When power fails, a sprung 4 mm pin, 29 mm from the axis of a robot joint's motor shaft, shoots up and has to stop that shaft by catching this piece. It sits on a 20 mm journal, against a shoulder of 25 mm diameter. A disc spring, 40 mm across, presses on its other face with 460 N at the rim, so that it slips when caught at speed; the faces are greased to a friction of 0.1.

The shaft turns at up to 3,030 rpm and drives the joint through a 101:1 gear, which must not see more than 150 N m. The pin's stroke is 3.5 mm, and standoffs limit the room to a radius of 39 mm. Each robot has three such joints, so we need 300 a year.

The piece is both a catch and a clutch disc, so it must be flat, hard and thin. It is laser-cut from 2 mm C45, hardened to 45 HRC and tumbled. The 20.2 mm bore turns freely on the journal.

Friction acts at the shoulder, at about 11 mm radius, and at the spring's rim, at about 20 mm. It slips at 0.1 × 460 × 0.031 = 1.43 N m, or 144 N m at the joint, just under the gear's limit. This holds only if the spring turns with the shaft. As drawn, only friction ties its inner edge to the nut that presses it, at about 10.5 mm radius, and that would have to reach 0.19, more than oiled steel gives. With paste there too, the spring slips on the nut first, at 0.1 × 460 × 0.0215 = 0.99 N m, or only 100 N m at the joint. So the spring must be turned over: with its rim on the nut, a friction of about 0.05 there is enough to make it turn with the shaft. The nut must also press it down to 1.9 mm instead of 2.05, which takes 660 N. The piece then slips on its own greased faces, at 0.1 × 660 × 0.0215 = 1.42 N m, or 143 N m at the joint.

Four teeth, each 5 mm wide, reach from a 25 mm radius body to 31 mm and so cover the whole pin. At slip the pin bears 49 N, which bends a tooth at 24 MPa; the hardness is for the blow and the wear. With four teeth the shaft turns at most 90 degrees before it is caught, 0.9 degrees at the joint. More teeth would cut that, but leave the pin less time to rise between them.

CAD program (build123d, mm):

```python
"""Large brake star. Its faces carry molybdenum disulphide paste, which keeps their friction at 0.1."""

from types import SimpleNamespace as Sizes
from build123d import *

LARGE = Sizes(
    name="Large", r=60, neck=58, out=61, branch=74, seam=45, top=70, socket=100, lap=12, screw=4, link_screw=12, tube=86, tube_wall=3, rim=112, blend=6,
    wall=4.5, gear=25, gear_d=110, gear_pcd=102, gear_n=12, seat=-24, ring=23, gear_screw=30, spline_d=85, spline_pcd=77, spline_n=16, face=-57,
    pilot=63, pilot_h=3, web=9, hollow=86, flange_screw=16, wave=(-50, -40), wave_pcd=35, wave_screw=(3, 16), collar=44, bearing=(25, 37, 7), race=28.8,
    motor=70, stack=(-18, 0), coil=5, gap_d=51, rotor_bore=40, sleeve=40, deck=8, plate=4, posts=43, star=26, star_t=2, star_d=20, nut=3, pin_r=29,
    bore=16, duct=14, pin_side=180, disc=44, low_post=25, high_post=20, board_d=98, notch=9, plug_r=26, torque=(67, 150),
    clutch=Sizes(outer=40, bore=20.4, t=1, free=2.3, fitted=2.05))
CUT = Mode.SUBTRACT
j = LARGE

with BuildPart() as star:
    with BuildSketch() as blank:
        Circle(j.pin_r - 4)
        with PolarLocations(j.pin_r - 2.5, 4, start_angle=10):
            RectangleRounded(9, 5, 1)
        Circle(j.star_d / 2 + 0.1, mode=CUT)
    extrude(amount=j.star_t)

result = star.part
```
